Track wheels on our tilling robot turn on fixed axles between two beam plates. At each end of an axle something must fill the space between bearing and beam, and give the grease seal a surface to run on.

Measure outwards from the outer face of the bearing's inner ring. The axle's 20 mm journal ends at 17 mm and the beam's inner face is at 18 mm. An M10 bolt through the beam into the axle clamps the whole stack with about 27 kN. The inner ring's face reaches from 20 to 28 mm across, and nothing that stands still may touch the bearing beyond that.

The wheel's bore is 47 mm and ends at 8 mm. A standard rotary seal, 7 mm wide, goes in there. Mud and grit reach the seal from outside. With ten wheel ends a side, we need 4,000 a year.

One plain sleeve can do both jobs: pass the bolt's clamp to the inner ring, and carry the seal's lip. When the lip has worn a groove, only the sleeve is replaced and the axle stays.

Its length is 18 mm, 1 mm more than the journal, so the bolt clamps sleeve and ring instead of pulling the beam against the axle's end.

For the outside I choose 25 mm. It is a standard seal size for a 47 mm bore, and it stays inside the 28 mm of the ring's face. The bore is 20.1 mm, which slides over the journal.

Between their chamfers the end faces keep 103 mm², and 27 kN presses on the beam with 263 MPa. The ring's own corner is rounded by about 1 mm, so at that end only 72 mm² bear, from 22 to 24 mm across, with 374 MPa. C45 bears this once it is hardened, and then wears better under a gritty lip than mild steel. The sleeve is turned from tube, parted off and faced, because its end faces set how squarely the ring is held. Chamfers of 0.5 mm help the lip over the edge.

Turning alone does not make a surface for the seal. Soft C45 has about 200 HB, where a lip in grit needs 55 HRC, and the fine spiral that the tool leaves can pump grease out or mud in. So the turned sleeve is hardened right through to 55 HRC, its outside is plunge-ground to 25 h11 with Ra 0.2 to 0.8 µm, and its end faces are ground square to that. It stays bare, because zinc would wear off under the lip. The model below shows the sizes after grinding, and a comment in it gives hardness, tolerance and finish.

CAD program (CadQuery, mm):

```python
"""Axle spacer. z runs outwards from the wheel's middle: the inner ring's outer face is at z = 42, the beam at z = 60."""

import cadquery as cq

BEARINGS = {6204: (20, 47, 14), 6209: (45, 85, 19), 6305: (25, 62, 17), 6307: (35, 80, 21)}
WHEEL_SEAT = 28
AXLE_D = 25
BEAM_HALF = 60

outside = AXLE_D
bore = 20.1
edge = 0.5
z0 = WHEEL_SEAT + BEARINGS[6204][2]
z1 = BEAM_HALF

# C45, hardened to 55 HRC and left bare; outside plunge-ground to h11, Ra 0.2 to 0.8, and ends ground square to it
ring = (
    cq.Workplane("XY", origin=(0, 0, z0))
    .circle(outside / 2)
    .circle(bore / 2)
    .extrude(z1 - z0)
    .edges("%CIRCLE")
    .chamfer(edge)
)

result = ring
```
